Leads have to cross the middle of a robot's control plate, where a gearbox stands in their way with a turning shaft end on top. Design the piece that covers the shaft end and carries the leads over it. Measured from the shaft's axis and the plate's top, the gearbox is 110 mm square and its end screw reaches 116 mm up. Its motor leaves toward −x, so that side can't be closed. The plate can take M4 threads anywhere beside the gearbox. A lifting platform's beam comes down to 146 mm over it, and the leads, 4 to 5 mm thick and in two layers, must pass below that. Most run along y and need tying down. The shaft turns at 150 rpm; loads are only the leads' weight. Build rate: 30 a year.

A top-hat strip does both jobs: it spans the gearbox in y and stays open along x, where the motor leaves. Zinc-plated DC01, 1.5 mm thick, laser-cut and folded with four bends, is stiff enough for a few leads.

Inside it is 120 mm wide and 118.5 high, which leaves 5 mm beside the gearbox and 2.5 mm over the turning end screw. Its top is at 120 mm, so 26 mm remain below the platform's beam, and two layers of leads take about 10.

It is 100 mm long in x. The top has two rows of six slots, 12 × 4 mm, 40 mm to each side of the axis, so each lead can be tied at both edges of the crossing. The feet turn outward, where a driver reaches their four M4 screws from above.

CAD program (CadQuery, mm):

```python
"""Cable bridge. Covers the end of the lift's pinion shaft; the leads that cross the plate are tied to its slots."""

import cadquery as cq

CLEAR = {3: 3.4, 4: 4.5, 5: 5.5, 6: 6.6, 8: 9, 10: 11}  # ISO 273 clearance holes
SHELF_TOP = 120
PLATE_T = 6
PLATE_TOP = SHELF_TOP + PLATE_T
BRIDGE_W, BRIDGE_HALF, BRIDGE_FOOT, BRIDGE_TOP, BRIDGE_T = 100, 60, 84, 246, 1.5
SIDES = (1, -1)  # left and right, or front and rear


def grid(dx, dy):
    return [(sx * dx / 2, sy * dy / 2) for sx in SIDES for sy in SIDES]


BRIDGE_SCREWS = grid(BRIDGE_W - 30, 2 * BRIDGE_FOOT - 18)


def hat(half, height, foot, t, width):
    """A top-hat section across Y; half and height are those of its inside. Every bend has an inner radius of one thickness."""
    return (
        cq.Workplane("YZ")
        .moveTo(0, height)
        .lineTo(half - t, height)
        .tangentArcPoint((half, height - t), relative=False)
        .lineTo(half, 2 * t)
        .tangentArcPoint((half + 2 * t, 0), relative=False)
        .lineTo(foot, 0)
        .lineTo(foot, t)
        .lineTo(half + 2 * t, t)
        .tangentArcPoint((half + t, 2 * t), relative=False)
        .lineTo(half + t, height - t)
        .tangentArcPoint((half - t, height + t), relative=False)
        .lineTo(0, height + t)
        .mirrorY()
        .extrude(width / 2, both=True)
    )


top = BRIDGE_TOP - PLATE_TOP
bridge = (
    hat(BRIDGE_HALF, top - BRIDGE_T, BRIDGE_FOOT, BRIDGE_T, BRIDGE_W)
    .copyWorkplane(cq.Workplane("XY"))
    .pushPoints(BRIDGE_SCREWS)
    .circle(CLEAR[4] / 2)
    .cutBlind(BRIDGE_T)
    .copyWorkplane(cq.Workplane("XY", origin=(0, 0, top)))
    .rarray(16, BRIDGE_HALF + 20, 6, 2)
    .slot2D(12, 4, 90)
    .cutBlind(-BRIDGE_T)
)

result = bridge
```
